- Body of a pneumatic two-jaw gripper: cylinder, jaw guide and mount. Datum: jaw face z 0, piston axis x 0, y 0; front is -y.
- Jaws: T-section, neck 7.96, head 14.8 wide at z 4.52–10.98, x ±29 when open. Flags: 4.1 wide, to z 12.3, outside x ±17.
- Rod guide: boss Ø10.94, flange at z 14, O-ring 11x1.
- Piston: Ø19 bore, seal centre at z 17.4–22.2.
- Cover: 29.8 wide, underside z 35.1, spigot Ø19.9 set 0.4 rearward.
- Mount, z 37: M4 ±17.5/±10, Ø3 dowels ±17.5/0; cross M3 ±17.5, z 15.
- Plate: 18 x 23.5 at z 0.5.
- Air: M5 at x ±12.5, z 26, 8 bar.
- Switches: Ø3.8 front slots at x ±3, 1.7 deep to centre; Ø3 inductive ones at x ±25, in clamps on faces at x ±21.
- Load: 125 N per jaw, 50 mm below its finger face.
- 30 deep at most; 1,000 a year; light.

The body must be light, yet serve as both cylinder and jaw guide. I mill it from 7075-T6 bar and hard-anodise it. Slot and bore are cut wider by the coat's growth, and the bore is honed.

The T-slot is 8 mm wide at the neck and 15 mm at the head, with 0.04 mm of play. The guide block is 50 mm long, but above z 15 the body narrows to 42 mm to seat the switch clamps. A half-round window in each overhang lets the inductive switch see its flag, which runs in a channel in the slot's roof.

With a depth of 27 mm, the bore keeps 0.78 mm of wall to the front switch slots. Above the seal's travel it widens to a 20 mm mouth, set 0.4 mm back with the cover's spigot. Centred, the mouth would leave only 0.28 mm of wall; set back, it leaves 0.66 mm. Thin slits join the 2 mm air drillings to the cylinder, one in this mouth and one just above the cylinder floor.

The part in CadQuery (millimetres):

```python
"""Housing."""

from math import radians, tan
import cadquery as cq

PITCH = {1.6: 0.35, 2: 0.4, 2.5: 0.45, 3: 0.5, 4: 0.7, 5: 0.8}  # ISO 261 coarse threads
CLEAR = {1.6: 1.8, 2: 2.4, 2.5: 2.9, 3: 3.4}  # ISO 273 clearance holes
DRILL_ANGLE = 140
FINE_BREAK, BREAK, LEAD_IN = 0.1, 0.2, 0.3  # chamfers on edges, and where pieces enter each other
SEAL_RAMP = tan(radians(30))  # slope of the lead-ins that a seal passes
SEAL_LEAD = LEAD_IN / SEAL_RAMP
GUIDE_L, GUIDE_H = 50, 15
BLOCK_L, HEIGHT, DEPTH = 42, 37, 27
EDGE = 0.4
MOUNT_X, MOUNT_Y, MOUNT_M, MOUNT_DEEP = 17.5, 10, 4, 8  # four M4 in the base
DOWEL_D, DOWEL_DEEP = 3, 5  # H7, for ISO 8734 dowel pins
REAM_STOCK, REAM_RUN = 0.2, 1
CAP_SEAT_D, CAP_SEAT_DEEP = 5.7, 3.2  # for ISO 4762 M3x40 from the jaw face
CROSS_Z, CROSS_M, CROSS_SEAT_D, CROSS_SEAT_DEEP = 15, 3, 5.8, 9  # for ISO 4762 M3x25 from the front
MARK_AT, MARK_D = (19.3, -6.2), 1.2  # inspection dimple
GROOVE_X, GROOVE_D, GROOVE_MOUTH, GROOVE_IN, GROOVE_END = 3, 3.8, 3, 1.7, 11.8  # C-slots for round magnetic switches
GROOVE_END_DEEP = 3.5  # the ball-shaped end of each groove
WINDOW_D = 6  # the inductive switches look through the overhang
LABEL_W, LABEL_H, LABEL_R, LABEL_T, LABEL_Z = 10.5, 8.5, 2.5, 0.25, 5.2
LABEL_GAP = 0.2  # round the label in its recess
PORT_X, PORT_Z, PORT_M, PORT_DEEP = 12.5, 26, 5, 5.4  # M5 ports: left opens, right closes
GALLERY_D = 2
RISER_Y = 8
FEED_X, FEED_Z = 12.2, 15  # plugged drilling to the spring side of the piston
GREASE_X, GREASE_Z = -10.2, 7.7  # plugged grease hole of the guide
PLUG_M = 3
PLUG_DEEP = 4.2
SCALLOP_D, SCALLOP_H = 10, 0.7  # slits from the bore to the drillings: a gallery's area; one lies under the seal's travel, one in the wider mouth
SCALLOP_X = FEED_X - SCALLOP_D / 2
NECK_W, NECK_H, SLOT_W, SLOT_TOP = 8, 4.5, 15, 11  # each ledge bears over a width of 3.1
SIDE_GAP = 0.2
BORE_D, BORE_FLOOR = 19, 14
MOUTH_D, MOUTH_Y, MOUTH_END = 20, 0.4, 25.4
BUSH_SEAT_D = 11
THIN_GLAND_DEEP = 0.8
THIN_GLAND_W = 1.4
GUIDE_GLAND_D = BUSH_SEAT_D + 2 * THIN_GLAND_DEEP
PORT_GLAND_D = 4.6
COVER_SEAT_W = 30
COVER_T = 1.8
COVER_SUNK = 0.1  # only the lands bear on the robot's flange
COVER_TOP = HEIGHT - COVER_SUNK
COVER_Z = COVER_TOP - COVER_T
COVER_SCREW_X = 8
COVER_SCREW_Y = 10.5
COVER_M = 2.5
COVER_THREAD = 5.2
PLATE_L = 18
PLATE_W = 23.5
PLATE_R = 2.5
PLATE_SUNK = 0.5
PLATE_GAP = 0.3
PLATE_SCREW_X = 5.6
PLATE_SCREW_Y = 9.1
PLATE_M = 2
PLATE_THREAD = 4.5
JAW_OUT = GUIDE_L / 2
DOG_L = 5
DOG_RANGE = 3
FLAG_PROUD = 1.3
DOG_SEAT_X = JAW_OUT - DOG_L - DOG_RANGE
CHANNEL_W, CHANNEL_H, CHANNEL_X = 5, FLAG_PROUD + SIDE_GAP, DOG_SEAT_X + 1  # the flag's way in the roof of the T-slot
CLAMP_W = 8
CLAMP_H = 7.8
CLAMP_TOP = 27.5
CLAMP_X, CLAMP_Z = (BLOCK_L + CLAMP_W) / 2, CLAMP_TOP - CLAMP_H / 2
CLAMP_SCREW_Y = 5.6
CLAMP_M = 2
CLAMP_THREAD = 5
SIDES = (1, -1)


def corners(x, y):
    return [(-x, -y), (x, -y), (x, y), (-x, y)]


MOUNTS = corners(MOUNT_X, MOUNT_Y)
COVER_SCREWS = corners(COVER_SCREW_X, COVER_SCREW_Y)
PLATE_SCREWS = corners(PLATE_SCREW_X, PLATE_SCREW_Y)
DOWELS = [(s * MOUNT_X, 0) for s in SIDES]
RISERS = [(s * PORT_X, RISER_Y) for s in SIDES]
GROOVES = [(s * GROOVE_X, GROOVE_IN - DEPTH / 2) for s in SIDES]
GROOVE_MOUTHS = [(x, (GROOVE_END + HEIGHT) / 2) for x, _ in GROOVES]
PORTS = [(s * PORT_X, PORT_Z) for s in SIDES]
CROSS_HOLES = [(s * MOUNT_X, CROSS_Z) for s in SIDES]
CLAMP_HOLES = [(s * CLAMP_SCREW_Y, CLAMP_Z) for s in SIDES]
FEEDS = (FEED_Z, PORT_Z)  # where the right and the left port reach the bore
RISER_DEPTHS = [COVER_Z - z + GALLERY_D / 4 for z in FEEDS]
FEED_DEEP = DEPTH / 2 + RISER_Y + GALLERY_D / 2


def tap_drill(m):
    return round(m - PITCH[m], 2)


def tap_drill_depth(m, depth):
    return depth + 1.6 * PITCH[m]


def tap_mouth(m):
    return 1.08 * m


def drill_point(d):
    return d / 2 / tan(radians(DRILL_ANGLE / 2))


def housing_outline():
    g, b = GUIDE_L / 2, BLOCK_L / 2
    half = [(g - EDGE, 0), (g, EDGE), (g, GUIDE_H - EDGE), (g - EDGE, GUIDE_H), (b, GUIDE_H), (b, HEIGHT - EDGE), (b - EDGE, HEIGHT)]
    return half + [(-x, z) for x, z in reversed(half)]


def bored(d, depth):
    return cq.Workplane("XY").circle(d / 2).extrude(-depth)


def drilled(d, depth):
    profile = [(0, 0), (d / 2, 0), (d / 2, -depth), (0, -depth - drill_point(d))]
    return cq.Workplane("XZ").polyline(profile).close().revolve(360, (0, 0), (0, 1))


def sunk(d):
    return cq.Workplane("XZ").polyline([(0, 0), (d / 2, 0), (0, -d / 2)]).close().revolve(360, (0, 0), (0, 1))


def tapped(m, depth):
    return drilled(tap_drill(m), tap_drill_depth(m, depth)).union(bored(m, depth)).union(sunk(tap_mouth(m)))


def placed(tool, plane, points):
    return cq.Workplane(plane).pushPoints(points).eachpoint(lambda loc: tool.val().moved(loc), True)


base = cq.Plane((0, 0, HEIGHT), (1, 0, 0), (0, 0, 1))
seat = cq.Plane((0, 0, COVER_Z), (1, 0, 0), (0, 0, 1))
jaw_face = cq.Plane((0, 0, 0), (1, 0, 0), (0, 0, -1))
plate_seat = cq.Plane((0, 0, PLATE_SUNK), (1, 0, 0), (0, 0, -1))
overhang = cq.Plane((0, 0, GUIDE_H), (1, 0, 0), (0, 0, 1))
front = cq.Plane((0, -DEPTH / 2, 0), (1, 0, 0), (0, -1, 0))
rear = cq.Plane((0, DEPTH / 2, 0), (-1, 0, 0), (0, 1, 0))
ends = [cq.Plane((s * BLOCK_L / 2, 0, 0), (0, s, 0), (s, 0, 0)) for s in SIDES]

housing = (
    cq.Workplane("XZ")
    .polyline(housing_outline())
    .close()
    .extrude(DEPTH / 2, both=True)
    .faces("|Y")
    .edges()
    .chamfer(EDGE)
)

# Cover seat between the two lands
half = [(COVER_SEAT_W / 2, COVER_Z), (COVER_SEAT_W / 2, HEIGHT - BREAK), (COVER_SEAT_W / 2 + BREAK, HEIGHT)]
cover_seat = cq.Workplane("XZ").polyline(half + [(-x, z) for x, z in reversed(half)]).close().extrude(DEPTH, both=True)
housing = (
    housing.cut(cover_seat)
    .edges("|X")
    .filter(lambda e: abs(e.Center().z - COVER_Z) < BREAK)
    .chamfer(BREAK)
)

# T-slot, channels of the trip dogs, switch windows and the seat of the chamber plate
half = [(NECK_W / 2 + LEAD_IN, 0), (NECK_W / 2, LEAD_IN), (NECK_W / 2, NECK_H - FINE_BREAK),
        (NECK_W / 2 + FINE_BREAK, NECK_H), (SLOT_W / 2, NECK_H), (SLOT_W / 2, SLOT_TOP)]
t_slot = cq.Workplane("YZ").polyline(half + [(-y, z) for y, z in reversed(half)]).close().extrude(GUIDE_L, both=True)
channels = (
    cq.Workplane("XY", origin=(0, 0, SLOT_TOP))
    .pushPoints([(s * JAW_OUT, 0) for s in SIDES])
    .slot2D(2 * (JAW_OUT - CHANNEL_X) + CHANNEL_W, CHANNEL_W)
    .extrude(CHANNEL_H)
)
plate_recess = (
    cq.Workplane("XY")
    .rect(PLATE_L + 2 * PLATE_GAP, PLATE_W + 2 * PLATE_GAP)
    .extrude(PLATE_SUNK)
    .edges("|Z")
    .fillet(PLATE_R + PLATE_GAP)
)
housing = (
    housing.cut(t_slot)
    .cut(channels)
    .cut(placed(bored(WINDOW_D, GUIDE_H - SLOT_TOP), overhang, [(s * CLAMP_X, 0) for s in SIDES]))
    .cut(plate_recess)
    .cut(placed(tapped(PLATE_M, PLATE_THREAD), plate_seat, PLATE_SCREWS))
)

# Cylinder bore, and the seat of the rod guide with the gland of its seal
r, b, g, step = BORE_D / 2, BUSH_SEAT_D / 2, GUIDE_GLAND_D / 2, BORE_FLOOR - THIN_GLAND_W
bore = (
    cq.Workplane("YZ")
    .polyline([(0, SLOT_TOP), (b, SLOT_TOP), (b, step), (g, step), (g, BORE_FLOOR - LEAD_IN), (g + LEAD_IN, BORE_FLOOR), (r, BORE_FLOOR),
               (r, COVER_Z), (0, COVER_Z)])
    .close()
    .revolve(360, (0, 0), (0, 1))
)

# Mouth, with a lead-in for the cover seal and a ramp down into the bore for the piston seal
r, foot = MOUTH_D / 2, BORE_D / 2 - 2 * MOUTH_Y
low = MOUTH_END - (r - foot) / SEAL_RAMP
mouth = (
    cq.Workplane("XZ", origin=(0, MOUTH_Y, 0))
    .polyline([(0, low), (foot, low), (r, MOUTH_END), (r, COVER_Z - SEAL_LEAD), (r + LEAD_IN, COVER_Z), (0, COVER_Z)])
    .close()
    .revolve(360, (0, 0), (0, 1))
)
housing = housing.cut(bore).cut(mouth).cut(placed(tapped(COVER_M, COVER_THREAD), seat, COVER_SCREWS))

# Mounting: from the base, from the jaw face and from the front
mount = bored(tap_drill(MOUNT_M), HEIGHT).union(bored(MOUNT_M, MOUNT_DEEP)).union(sunk(tap_mouth(MOUNT_M)))
dowel = (
    drilled(DOWEL_D - REAM_STOCK, DOWEL_DEEP + REAM_RUN)
    .union(bored(DOWEL_D, DOWEL_DEEP))
    .union(sunk(DOWEL_D + 2 * BREAK))
)
cross = (
    bored(CLEAR[CROSS_M], DEPTH)
    .union(bored(CROSS_SEAT_D, CROSS_SEAT_DEEP))
    .union(sunk(CROSS_SEAT_D + 2 * FINE_BREAK))
)
housing = (
    housing.cut(placed(mount, base, MOUNTS))
    .cut(placed(dowel, base, DOWELS))
    .cut(placed(sunk(MARK_D), base, [MARK_AT]))
    .cut(placed(bored(CAP_SEAT_D, CAP_SEAT_DEEP), jaw_face, MOUNTS))
    .cut(placed(cross, front, CROSS_HOLES))
)

# Ports, galleries, risers and the slits that lead them into the bore
for face in (front, rear):
    housing = housing.cut(placed(tapped(PORT_M, PORT_DEEP), face, PORTS))
plug = tapped(PLUG_M, PLUG_DEEP)
housing = (
    housing.cut(placed(bored(GALLERY_D, DEPTH), front, PORTS))
    .cut(placed(plug.union(drilled(GALLERY_D, FEED_DEEP)), front, [(FEED_X, FEED_Z)]))
    .cut(placed(plug.union(bored(tap_drill(PLUG_M), DEPTH / 2)), front, [(GREASE_X, GREASE_Z)]))
)
for side, riser, z, depth in zip(SIDES, RISERS, FEEDS, RISER_DEPTHS):
    scallop = cq.Workplane("XY", origin=(side * SCALLOP_X, 0, z)).circle(SCALLOP_D / 2).extrude(SCALLOP_H / 2, both=True)
    housing = (
        housing.cut(placed(drilled(GALLERY_D, depth).union(bored(PORT_GLAND_D, THIN_GLAND_DEEP)), seat, [riser]))
        .cut(scallop)
    )

# Threads for the sensor clamps, switch grooves and the recess for the label
for end in ends:
    housing = housing.cut(placed(tapped(CLAMP_M, CLAMP_THREAD), end, CLAMP_HOLES))
groove_slots = (
    cq.Workplane(front)
    .pushPoints(GROOVE_MOUTHS)
    .slot2D(HEIGHT - GROOVE_END + GROOVE_MOUTH, GROOVE_MOUTH, 90)
    .extrude(GROOVE_MOUTH / 2 - GROOVE_END_DEEP)
)
groove_balls = (
    cq.Workplane(front)
    .workplane(offset=GROOVE_MOUTH / 2 - GROOVE_END_DEEP)
    .pushPoints([(x, GROOVE_END) for x, _ in GROOVES])
    .sphere(GROOVE_MOUTH / 2, combine=False)
)
# The bevel of the groove edges starts at the front face
groove_bevels = (
    cq.Workplane(front)
    .workplane(offset=2 * BREAK)
    .pushPoints(GROOVE_MOUTHS)
    .slot2D(HEIGHT - GROOVE_END + GROOVE_MOUTH + 2 * BREAK, GROOVE_MOUTH + 2 * BREAK, 90)
    .extrude(-4 * BREAK)
    .faces(">Y")
    .edges()
    .chamfer(2 * BREAK)
)
label_recess = (
    cq.Workplane(front)
    .center(0, LABEL_Z)
    .rect(LABEL_W + 2 * LABEL_GAP, LABEL_H + 2 * LABEL_GAP)
    .extrude(-LABEL_T)
    .edges("|Y")
    .fillet(LABEL_R + LABEL_GAP)
)
housing = (
    housing.cut(placed(drilled(GROOVE_D, COVER_Z - GROOVE_END), seat, GROOVES))
    .cut(groove_slots)
    .cut(groove_balls)
    .cut(groove_bevels)
    .cut(label_recess)
)

result = housing
```
